The shaft of a wafer gripper's head. A piston in the head, driven by air, opens the jaws.

- Datum: flip axis and the jaw guide's seat, lengths outward from the wafer.
- Jaw guide: 19.96 mm wide, 38 mm long; to be centred and squared here.
- Behind it, a cap 20.96 mm in diameter and 13.5 mm long.
- Piston: 15.96 mm, with an O-ring. Its rear face stands at 32 mm and must be free to reach 38 mm.
- Air: 6 bar, from an M5 rotary elbow at the tail, stub 4 mm long. The space between cap and piston breathes toward the tail, away from the wafer.
- Bearings of 25 mm bore at 5–12 and 16–23 mm, with a ring spacer between.
- Stop plate at 24.6–26.5 mm, pulley to 37.5 mm, flag 0.9 mm, nut M25 x 1, 4 mm high. Plate and flag are keyed for flats 23 mm apart.
- Tower wall: bore 45 mm, from -1.5 mm.
- Torque: 1.8 N m. Number: 80 a year.

Making the shaft itself the cylinder saves the length of a separate one. It is turned from 303 stainless steel, and the 16 mm bore is honed from the nose for the O-ring. At 6 bar the piston pushes with 0.6 × 201 mm² = 121 N.

The nose is 44 mm across and leaves a 0.5 mm gap in the wall. A groove 20 mm wide and 1.5 mm deep across it centres and squares the guide, which four M2.5 screws hold. The cap's 21 mm bore leaves 2 mm of wall under the front bearing.

The space between cap and piston vents through a 2 mm hole at 15 mm. The bearing spacer would cover that hole, so a groove 1.5 mm deep leads the air on under bearing, pulley and nut to the tail. The bore is 17 mm wide at the hole and narrows by a cone, so the O-ring goes in without being cut.

Flats run from 24 mm to the tail, under stop plate, pulley and flag. The end wall is 4.5 mm thick, enough for the elbow's stub.

The part in CadQuery (millimetres):

```python
"""Flip spindle. Bored and honed from its nose, it is the gripper's cylinder. M25 x 1 and an M5 port at its tail."""

import cadquery as cq

EDGE = 0.5
RELIEF_W, RELIEF_SINK = 1.5, 0.75  # of threads with a pitch of 1: width and depth
B6805_BORE = 25
PULLEY_FACE, PULLEY_FLANGE, PULLEY_HUB = 7, 1, 7
PULLEY_L = PULLEY_HUB + 2 * PULLEY_FLANGE + PULLEY_FACE
PULLEY_MID = PULLEY_HUB + PULLEY_FLANGE + PULLEY_FACE / 2
HEAD_PULLEY_HUB_L = 2
HEAD_PULLEY_AT = 28  # its hub, from the tower's inner face
BELT_AT = HEAD_PULLEY_AT + HEAD_PULLEY_HUB_L + PULLEY_FLANGE + PULLEY_FACE / 2
FOOT_PULLEY_AT = BELT_AT - PULLEY_MID
NOSE_AT = 1.5  # depth of the seat's groove across the nose, whose face is flush with the tower's inner face
NOSE_D, NOSE_T = 44, 4
FRONT_BEARING = 5
SPACER_D = 28
SPINDLE_L = 42.5
SPINDLE_FLATS = 23
SPINDLE_FLATS_L = 18.5
FLAG_AT = FOOT_PULLEY_AT + PULLEY_L - NOSE_AT
BORE_D = 16
CAP_D, CAP_L, CAP_BOSS, CAP_MOUTH = 21, 13.5, 4, 2
BORE_MOUTH, BORE_CONE = 17, (16.5, 18.5)  # the seal passes clear of the vent and up a cone
VENT_D, VENT_AT, VENT_W, VENT_SINK = 2, 15, 2.4, 1.5
PISTON_ROOM = 6  # from the piston's rear face to the end wall: its stroke of 5, and 1 for tolerance, play and wear
PISTON_AT = CAP_L + CAP_BOSS
PISTON_NECK = 9
PISTON_T = 5.5
BORE_END = PISTON_AT + PISTON_NECK + PISTON_T + PISTON_ROOM
BORE_RELIEF = 16.6  # the hone runs out in it
GUIDE_W = 20
GUIDE_SCREWS = (15, 30)


def turned(*corners):
    """A round piece from its half section (radius, z)."""
    return cq.Workplane("XZ").polyline(corners).close().revolve(360, (0, 0, 0), (0, 1, 0))


def relief(radius, low):
    """Corners of the groove in which an outside thread ends, from below."""
    return (radius, low), (radius - RELIEF_SINK, low), (radius - RELIEF_SINK, low + RELIEF_W), (radius, low + RELIEF_W)


seat, cap, (mouth, cone), run_out = B6805_BORE / 2, CAP_D / 2, BORE_CONE, BORE_END - RELIEF_W
spindle = turned((cap + CAP_MOUTH, -NOSE_AT), (NOSE_D / 2, -NOSE_AT), (NOSE_D / 2, NOSE_T), (SPACER_D / 2, NOSE_T), (SPACER_D / 2, FRONT_BEARING),
                 (seat, FRONT_BEARING), *relief(seat, FLAG_AT - RELIEF_W), (seat, SPINDLE_L - EDGE), (seat - EDGE, SPINDLE_L), (5 / 2, SPINDLE_L),
                 (5 / 2, BORE_END), (BORE_RELIEF / 2, BORE_END), (BORE_RELIEF / 2, run_out), (BORE_D / 2, run_out), (BORE_D / 2, cone),
                 (BORE_MOUTH / 2, mouth), (BORE_MOUTH / 2, CAP_L), (cap, CAP_L), (cap, CAP_MOUTH - NOSE_AT))

# it centres and squares the jaw guide
spindle = spindle.cut(cq.Workplane("XY", origin=(0, 0, -NOSE_AT)).box(GUIDE_W, NOSE_D, NOSE_AT, centered=(True, True, False)))

# for stop plate, the pulley's set screw and flag
flats = (
    cq.Workplane("XY", origin=(0, 0, SPINDLE_L - SPINDLE_FLATS_L))
    .pushPoints([(0, side * SPINDLE_FLATS) for side in (-1, 1)])
    .box(B6805_BORE, SPINDLE_FLATS, SPINDLE_FLATS_L, centered=(True, True, False))
)
spindle = spindle.cut(flats)

# the space between cap and piston breathes into the tower, under bearing, pulley and nut
groove = (
    cq.Workplane("YZ", origin=(seat, 0, (VENT_AT + SPINDLE_L) / 2))
    .slot2D(SPINDLE_L - VENT_AT + VENT_W, VENT_W, 90)
    .extrude(-VENT_SINK)
)
vent = cq.Workplane("YZ", origin=(seat, 0, VENT_AT)).circle(VENT_D / 2).extrude(-seat)
spindle = spindle.cut(groove).cut(vent)

screws = cq.Workplane("XY").rect(*GUIDE_SCREWS, forConstruction=True).vertices().circle(2.5 / 2).extrude(NOSE_T)
spindle = spindle.cut(screws)

result = spindle
```
